Two side plates of a small radio-controlled rock crawler must be held apart where the tops of its shocks are mounted. On each side an M3 screw passes through the plate and the shock's ball, whose inner end is a flat ring 4 mm across. The two rings face each other 32 mm apart on one axis, and each screw reaches 7 mm beyond its ring. The part between them has to take both screws and hold the distance when the vehicle lands on its side with 42 N. The shocks swing about the balls, and their caps begin 4.5 mm below the screws' axis. The vehicles run in dry dust, and 40 of these parts are needed a year.

The part is a strut with a thread in each end, so a plain turned bar does the job. Aluminium 6061-T6 is ample: 42 N on the 12.6 mm² round the thread is under 4 MPa.

The length is 32 mm, face to face. A diameter of 5 mm covers the 4 mm ring, leaves 1 mm of wall round the M3 thread, and stays over 1 mm clear of the shock caps as they tilt.

Each end is tapped 9 mm deep, so a screw that reaches in 7 mm clamps before it runs out of thread. The holes are drilled 10.5 mm deep to give the tap room. That leaves the middle solid, and the two screws can't meet. Both ends have a 0.2 mm chamfer.

The part in OpenSCAD (millimetres):

```openscad
// Spacer.

$fn = 96;
eps = 0.01;

SPACER_D = 5;
SHOCK_Y = 19;
TOP_INBOARD = 3;
SPACER_L = 2 * (SHOCK_Y - TOP_INBOARD);

// A blind hole that ends in the drill's point.
module drilled(d, depth) {
    rotate_extrude()
        polygon([
            [0, -eps],
            [d / 2, -eps],
            [d / 2, depth],
            [0, depth + 0.3 * d]
        ]);
}

// A blind thread, drilled three pitches deeper than it is tapped.
module tapped(d, pitch, depth) {
    drilled(d - pitch, depth + 3 * pitch);
    translate([0, 0, -eps])
        cylinder(d = d, h = depth + eps);
}

// A round bar with both ends chamfered.
module bar(d, length, lead = 0.2) {
    r = d / 2;
    rotate_extrude()
        polygon([
            [0, 0],
            [r - lead, 0],
            [r, lead],
            [r, length - lead],
            [r - lead, length],
            [0, length]
        ]);
}

SPACER_THREAD = 9;

module tapped_bar(d, length, thread, pitch, depth) {
    difference() {
        bar(d, length);
        tapped(thread, pitch, depth);
        translate([0, 0, length])
            mirror([0, 0, 1])
                tapped(thread, pitch, depth);
    }
}

tapped_bar(SPACER_D, SPACER_L, 3, 0.5, SPACER_THREAD);
```
